- Holds a servo motor's resolver true to the shaft and keeps brake dust off the cable and socket outside.
- Datum: seat on the rear shield; distances run rearward.
- Shield: centring step 53.98 across, 3 mm forward of the datum; three M3 threads on a 49.5 circle at 30°, 150° and 270°.
- Brake: 44 across to 1.5, then a turning armature 42 across to 8.5.
- Resolver stator: 36.98 across, from 11; its rim, 41 across, rests at 21. It is turned to zero, then held by three 8 mm clamps with M3 screws on a 46 circle at 60°, 180° and 300°. Its rotor gap is 0.35.
- Rear housing: bore 57, slid over from behind.
- A 3.2 mm cable and its socket, 10.5 wide, 4 high and 8 long, lie at the top, outside the brake's space.
- 400 a year.

With a rotor gap of 0.35 mm, the resolver's seat must follow the shield's centring closely. I turn the carrier from 6061-T6 and bore both fits in one chucking: a skirt of 54 H6, 2.5 mm deep, and a seat of 37 H6, true to it within 0.02.

Between them a cup 44.4 mm across reaches 10 mm behind the datum, so the armature has 1.5 mm to spare at its end. The cup's wall is closed all round and keeps the dust off the cable.

The outside is 56.4 mm, 0.3 a side less than the housing that slides over it. A flat-bottomed channel, 11 mm wide, runs along the top for cable and socket. Its floor lies 23.2 mm from the axis, which leaves 1 mm of wall over the cup. The mounting screws run through the full length. The clamps' threads are in the rear face.

The model, in CadQuery:

```python
"""Resolver carrier. A cup whose skirt centres on the rear shield. It clears the brake, and shuts its armature in.

z = 0 is the skirt's front edge, 2.5 mm forward of the seat on the shield. Z points rearward and Y up.
"""

import math
import cadquery as cq

EDGE = 0.3
M3 = 3
M3_PITCH = 0.5
M3_CLEAR = 3.4
TAP_SHORT = 6.5
DRILL_PAST = 2
BRAKE_ANGLES = (30, 150, 270)
CENTRING_D = 54
SKIRT_L = 2.5
CARRIER_L = 23.5
CARRIER_D = 56.4
CUP_D = 44.4
CUP_L = 12.5
CARRIER_CIRCLE = 49.5
CHANNEL_W, CHANNEL_FLOOR = 11, CUP_D / 2 + 1
RESOLVER_D = 37
CLAMP_CIRCLE = 46
CLAMP_ANGLES = (60, 180, 300)


def polar(r, angle):
    return r * math.cos(math.radians(angle)), r * math.sin(math.radians(angle))


def circle_of(d, angles):
    return [polar(d / 2, a) for a in angles]


CARRIER_SCREWS = circle_of(CARRIER_CIRCLE, BRAKE_ANGLES)
CLAMP_SCREWS = circle_of(CLAMP_CIRCLE, CLAMP_ANGLES)


def turned(points):
    """A solid revolved about Z, from (radius, z) corners."""
    return cq.Workplane("XZ").polyline(points).close().revolve(360, (0, 0, 0), (0, 1, 0))


def tapped(plane, points, depth):
    """Blind M3 holes under that plane: the thread, and the tap drill beyond it."""
    core = (M3 - M3_PITCH) / 2
    hole = turned([(0, 0), (M3 / 2, 0), (M3 / 2, -depth), (core, -depth), (core, -depth - DRILL_PAST),
                   (0, -depth - DRILL_PAST - core * math.tan(math.radians(20)))]).val()
    return plane.pushPoints(points).eachpoint(lambda loc: hole.moved(loc))


def carrier_section():
    skirt, cup, seat, out = CENTRING_D / 2, CUP_D / 2, RESOLVER_D / 2, CARRIER_D / 2
    return [(skirt + EDGE, 0), (out - EDGE, 0), (out, EDGE), (out, CARRIER_L - EDGE), (out - EDGE, CARRIER_L), (seat + EDGE, CARRIER_L),
            (seat, CARRIER_L - EDGE), (seat, CUP_L), (cup, CUP_L), (cup, SKIRT_L), (skirt, SKIRT_L), (skirt, EDGE)]


# channel for the feedback cable and its socket, outside the cup's wall; the rear housing closes it
channel = (
    cq.Workplane("XY")
    .center(0, CHANNEL_FLOOR + CHANNEL_W / 2)
    .rect(CHANNEL_W, CHANNEL_W)
    .extrude(CARRIER_L)
)
screw_holes = cq.Workplane("XY").pushPoints(CARRIER_SCREWS).circle(M3_CLEAR / 2).extrude(CARRIER_L)

result = (
    turned(carrier_section())
    .cut(channel)
    .cut(screw_holes)
    .cut(tapped(cq.Workplane("XY", origin=(0, 0, CARRIER_L)), CLAMP_SCREWS, TAP_SHORT))
)
```
